In a small classroom forklift, this link passes a servo's torque to the carriage, as one of four parallel links with pivots 52 mm apart. At the rear it lies on the servo's disc horn, 19.5 mm across, with four M3 threads on a 14 mm circle and a centre screw whose head is 3.5 mm across. At the front, 52 mm ahead, it holds a bush with a 7.88 mm knurl, 1.5 mm long. It swings from 50° down to 45° up about the horn's axis. A fixed plate's edge lies 9.5 mm ahead of that axis and 11.3 mm below it, and a similar link runs 18 mm above. The servo stalls at 0.18 N m. The kit is used indoors, and 3,000 links are needed a year.

The distance from horn to front pivot matters most, because an error there makes the four links fight each other. The link is laser-cut flat from 1.5 mm aluminium 5052-H32 with its eye left small. One jig then reams the eye to 7.8 mm and drills the two horn holes. Those are 3.1 mm, a close fit on M3, since the screws set the length.

At 50° down a straight 6 mm shank would reach 16 mm below the axis at the plate's edge, and hit it. The rear 13 mm slopes up by 17°, and the link clears the edge by about 0.5 mm.

Stall puts 0.18/0.052 = 3.5 N across the front eye. At the forward horn screw, 45 mm back, that bends the drilled section with about 156 N mm, or 20 MPa, which is low for this alloy. A 9.6 mm boss with a 5 mm hole leaves the centre screw within reach. Three spare holes run along the shank.

CAD program (FreeCAD, mm):

```python
"""Driven link, drawn flat: the horn's axis is at x = y = 0, ahead is -x and up is +y. The face on z = 0 lies on the horn."""

import FreeCAD as App
import Part
from FreeCAD import Vector
from math import cos, radians, sin

T = 1.5  # all sheet
M3_HOLE = 3.3
M3_CLOSE = 3.1
LINK_L = 52  # from the horn's axis to the front eye
SHANK_W, EYE_D = 6, 11
EYE_BORE = 7.8
CRANK_L, CRANK_ANGLE = 13, 17  # the rear end slopes up from the horn's axis
LINK_HOLE_PITCH = 10.4
NECK_R = 0.8
BOSS_D, BOSS_HOLE = 9.6, 5  # round the horn's centre screw
HORN_PCD = 14


def polar(radius, angle):
    return radius * cos(radians(angle)), radius * sin(radians(angle))


def along_crank(distance):
    """A place on a link's rear end, measured forward from the rear pivot."""
    return Vector(*polar(distance, 180 - CRANK_ANGLE), 0)


FRONT_EYE = Vector(-LINK_L, 0, 0)
LINK_SCREWS = [along_crank(side * HORN_PCD / 2) for side in (1, -1)]


def shank(rear_end, bore):
    """What all four links share: the cranked shank, the front eye and three spare holes."""
    knee = along_crank(CRANK_L)
    r = SHANK_W / 2
    crank = (knee - rear_end).normalize()
    ahead = (FRONT_EYE - knee).normalize()
    # square to each length, towards the upper side
    crank_up = Vector(crank.y, -crank.x, 0)
    ahead_up = Vector(ahead.y, -ahead.x, 0)
    knee_up = (crank_up + ahead_up).normalize()

    rear_top, rear_bottom = rear_end + crank_up * r, rear_end - crank_up * r
    knee_rear, knee_front = knee + crank_up * r, knee + ahead_up * r
    eye_top, eye_bottom = FRONT_EYE + ahead_up * r, FRONT_EYE - ahead_up * r
    inner_corner = knee - knee_up * (r / knee_up.dot(crank_up))
    outline = Part.Wire([
        Part.Arc(rear_bottom, rear_end - crank * r, rear_top).toShape(),
        Part.LineSegment(rear_top, knee_rear).toShape(),
        Part.Arc(knee_rear, knee + knee_up * r, knee_front).toShape(),
        Part.LineSegment(knee_front, eye_top).toShape(),
        Part.LineSegment(eye_top, eye_bottom).toShape(),
        Part.LineSegment(eye_bottom, inner_corner).toShape(),
        Part.LineSegment(inner_corner, rear_bottom).toShape(),
    ])
    bar = Part.Face(outline).extrude(Vector(0, 0, T))
    bar = bar.fuse(Part.makeCylinder(EYE_D / 2, T, FRONT_EYE)).removeSplitter()

    holes = [Part.makeCylinder(bore / 2, T, FRONT_EYE)]
    for k in (1, 2, 3):
        holes.append(Part.makeCylinder(M3_HOLE / 2, T, FRONT_EYE - ahead * (k * LINK_HOLE_PITCH)))
    return bar.cut(holes)


def necks(link):
    """The sharp corners where the shank runs into an eye or the boss."""
    eyes = [(FRONT_EYE, EYE_D / 2), (Vector(0, 0, 0), BOSS_D / 2)]
    upright = [e for e in link.Edges if e.BoundBox.ZLength > T / 2]
    return [
        e for e in upright
        if any(abs((e.CenterOfMass - centre - Vector(0, 0, T / 2)).Length - radius) < 0.001 for centre, radius in eyes)
    ]


def driven_link_blank(bore=EYE_BORE):
    bar = shank(LINK_SCREWS[1], bore)
    link = bar.fuse(Part.makeCylinder(BOSS_D / 2, T)).removeSplitter()
    link = link.cut(Part.makeCylinder(BOSS_HOLE / 2, T))
    return link.makeFillet(NECK_R, necks(link))


link = driven_link_blank()
for place in LINK_SCREWS:  # a close fit, since they set the link's length
    link = link.cut(Part.makeCylinder(M3_CLOSE / 2, T, place))

result = link
Part.show(result)
```
